In a model crane's boom linkage, a hydraulic ram's rod eye, a two-plate link and two outer rocker plates all meet on one hardened 4 mm pin. We need the bearing between the link and the pin, one each side of the eye. It must also keep the plates from wandering along the pin.

From the middle plane outwards on each side, the eye ends at 3 mm, the link's plate lies from 9.9 to 12.4 mm and has a 6 mm hole, and the rocker's inner face is at 19.4 mm. The link carries up to about 570 N, shared by both sides, and swings slowly. It works outdoors with little grease. 1,200 pieces a year.

One turned piece can be bearing, spacer and plate locator together. I make it in brass C360, which runs well on a hardened pin and can be silver-soldered into the link's plate.

The sleeve is 16.2 mm long and fills the space from eye to rocker with 0.1 mm to spare at each end, so no loose washers are needed. Its 4 mm bore is reamed. Half of 570 N over 4 × 16.2 mm is 4.4 MPa, light for brass.

The inner part is 5.9 mm across and slips through the plate's 6 mm hole with room for solder. The outer 6.9 mm is 7 mm across. The shoulder between them bears on the plate's outer face, which sets the plate's position while it is soldered.

CAD program (CadQuery, mm):

```python
"""Link sleeve. z = 0 is its rocker end, 19.3 mm from the middle plane; z runs inwards to the eye."""

import cadquery as cq

EYE_HALF = 3
PIN_D = 4
BUSH_D = 6
BUSH_PLAY = 0.1
ROCKER_IN = 19.4
CHEEK_OUT = 12.4

ROCKER_HALF = ROCKER_IN - 0.1
LINK_SLEEVE_L = ROCKER_HALF - EYE_HALF - 0.1

step = ROCKER_HALF - CHEEK_OUT
tube = (
    cq.Workplane("XY")
    .circle(3.5)
    .extrude(step)
    .faces(">Z")
    .workplane()
    .circle((BUSH_D - BUSH_PLAY) / 2)
    .extrude(LINK_SLEEVE_L - step)
    .faces("<Z or >Z")
    .edges()
    .chamfer(0.2)
    .faces(">Z")
    .workplane()
    .hole(PIN_D)
)

result = tube
```
